A brush roller of a pool cleaner is turned by the track that runs round its outer end. Design the wheel that joins the two and carries that end.

Depths are outward from the end of the brush tube.
- Tube: bore 41 mm at the end, narrowing inward by 0.6° a side, two inner keys 2.5 mm wide and 1.4 mm high, and at right angles to them two windows 6.8 mm wide and 4.6 mm long, from 11.9 mm inside the end.
- Chassis notch: 43.4 mm wide, open to the front, at depth 1 to 5.9.
- Track: depth 16 to 37, teeth 3 mm high, 18 to a turn at 10.7 mm pitch.
- Fixed stub from outside: 13.3 mm at its tip, at depth 18, and 13.8 mm at depth 39. The side plate's rim is at 40.5.
- Stalled, the track pulls with up to 310 N towards the notch.
- The roller must fill and drain. No tools to join wheel and tube.
- 120,000 pieces a year, always wet.

The wheel has to be bearing, sprocket and plug at once. Moulded in acetal it runs wet on the plastic around it without separate bushes.

From the inside out, a spigot, 40.8 mm at the neck and tapered like the bore, enters the tube, with slots for the keys and two barbs that snap into the windows. Then comes a 43 mm neck that turns in the notch. Even if it took the whole 310 N, the pressure over 43 × 4.9 mm would be 1.5 N/mm²; the stub shares it. A 70 mm flange ends 1 mm short of the track and stops it wandering inward. The rim has a radius of 29.5 mm and 18 grooves.

The hub's bore tapers with the stub, so the play stays near 0.4 mm along its length. Six 6 mm holes in the web flood and drain the roller. The mould parts at the flange, with a slide behind each barb.

CAD program (CadQuery, mm):

```python
"""Brush wheel, drawn along z, which points outward. The end of the brush tube, depth 0, lies at z = 151 (TUBE_Y1)."""

import math
import cadquery as cq

FINE = 0.6
WALL = 3.0
ROOT = WALL / 4
TRACK_Y0 = 167
WHEEL_R = 29.5
TOOTH = 3
GROOVES = 18
FLANGE_R, NECK_R, RIM = 35, 21.5, 4.8
WHEEL_CORNER = 1.2  # inside the wheels, whose walls are thinner
STUB_BEARING_D = 14
TUBE_Y1 = 151
TUBE_BORE_R = 20.5
TUBE_CATCH = 12
PLATE_Y0 = 191.5


def tan(degrees):
    return math.tan(math.radians(degrees))


def turned(profile):
    """A revolve of (radius, place on the axis) corners."""
    return cq.Workplane("XZ").polyline(profile).close().revolve(360, (0, 0, 0), (0, 1, 0))


def groove_outline(grown):
    """The outline of a belt groove, its floor and flanks moved outward by grown."""
    floor, outer = WHEEL_R - TOOTH - 0.25, WHEEL_R + 1
    slope = (3.1 - 1.75) / (outer - floor)
    r = floor - grown
    a = 1.75 + slope * (r - floor) + grown * math.hypot(1, slope)
    b = 3.1 + grown * math.hypot(1, slope)
    return (
        cq.Sketch()
        .polygon([(r, -a), (outer, -b), (outer, b), (r, a), (r, -a)])
        .vertices("<X")
        .fillet(0.5 + grown)
    )


def grooves(y0, y1):
    """The grooves that take the belt's teeth."""
    top = groove_outline((y1 - y0) * tan(FINE)).moved(cq.Location(cq.Vector(0, 0, y1 - y0)))
    groove = cq.Workplane("XY", origin=(0, 0, y0)).placeSketch(groove_outline(0), top).loft(ruled=True)
    turns = [groove.rotate((0, 0, 0), (0, 0, 1), 360 * k / GROOVES).val() for k in range(GROOVES)]
    return cq.Workplane(obj=cq.Compound.makeCompound(turns))


def spokes(count, r0, r1, y0, y1):
    return (
        cq.Workplane("XY", origin=(0, 0, y0))
        .polarArray((r0 + r1) / 2, 0, 360, count)
        .rect(r1 - r0, 2.2)
        .extrude(y1 - y0, taper=FINE)
    )


def tube_keys(grown, y0, y1):
    """Two key slots, widest at y0 and grown all round at y1."""
    r0, r1 = TUBE_BORE_R - 1.4 - 20 * grown, TUBE_BORE_R + 1
    extra = 2 * (grown + (y1 - y0) * tan(FINE))
    return (
        cq.Workplane("XY", origin=(0, 0, y0))
        .polarArray((r0 + r1) / 2, 0, 360, 2)
        .rect(r1 - r0 + extra, 2.5 + extra)
        .extrude(y1 - y0, taper=FINE)
    )


def tube_barbs(end):
    """Two barbs on a spigot that snap into the windows of a brush tube."""
    catch = end - TUBE_CATCH
    ring = turned([(19.5, catch), (TUBE_BORE_R + 0.45, catch), (TUBE_BORE_R + 0.4, catch - 1),
                   (TUBE_BORE_R - 0.3, catch - 4), (19.5, catch - 4)])
    return ring.intersect(cq.Workplane("XY", origin=(0, 0, catch)).box(6, 60, 20))


def make_brush_wheel():
    web, end, fit = TRACK_Y0 - 1, PLATE_Y0 - 1.5, TUBE_BORE_R - 0.1
    wheel = turned([(0, web - 2.6), (0, web), (WHEEL_R - RIM, web), (WHEEL_R - RIM + 0.3, end), (WHEEL_R - 0.26, end), (WHEEL_R, web),
                    (FLANGE_R - 0.6, web), (FLANGE_R, web - 1), (FLANGE_R - 0.15, 158.3), (FLANGE_R - 1, 157.3),
                    (32.4, 157.3), (32.2, web - 2.6), (NECK_R + 0.1, web - 2.6), (NECK_R - 0.05, TUBE_Y1),
                    (fit, TUBE_Y1), (fit - 0.18, 134), (TUBE_BORE_R - 0.8, 133), (18.4, 133), (18, web - 2.6)])
    # the corners under the web
    wheel = wheel.edges(cq.selectors.BoxSelector((-40, -40, web - 3), (40, 40, web - 2))).fillet(WHEEL_CORNER)

    hub_r = (STUB_BEARING_D + 5.2) / 2
    hub = turned([(0, web - 1), (hub_r, web - 1), (hub_r - (end - web) * tan(FINE), end - 1), (0, end - 1)])
    wheel = wheel.union(hub).union(spokes(6, 8, WHEEL_R - 4, web - 1, end - 6))

    def at_root(edge):
        p = edge.positionAt(0.5)
        return web - 1 < p.z < end - 7 and math.hypot(p.x, p.y) < WHEEL_R - 1

    # the roots of the hub, the spokes and the rim
    wheel = wheel.edges().filter(at_root).fillet(ROOT)
    wheel = wheel.union(tube_barbs(TUBE_Y1))

    seat_r = (STUB_BEARING_D - 0.35) / 2
    seat = turned([(0, web), (seat_r, web), (seat_r + (end + 2 - web) * tan(FINE), end + 2), (0, end + 2)])
    seat = seat.faces("<Z").edges().fillet(WHEEL_CORNER)
    wheel = wheel.cut(seat).cut(grooves(web, end + 1)).cut(tube_keys(0.1, 130, TUBE_Y1))

    # flood and drain the roller
    drains = cq.Workplane("XY", origin=(0, 0, web - 3)).polarArray(13.6, 30, 360, 6).circle(3).extrude(4)
    return wheel.cut(drains)


result = make_brush_wheel()
```
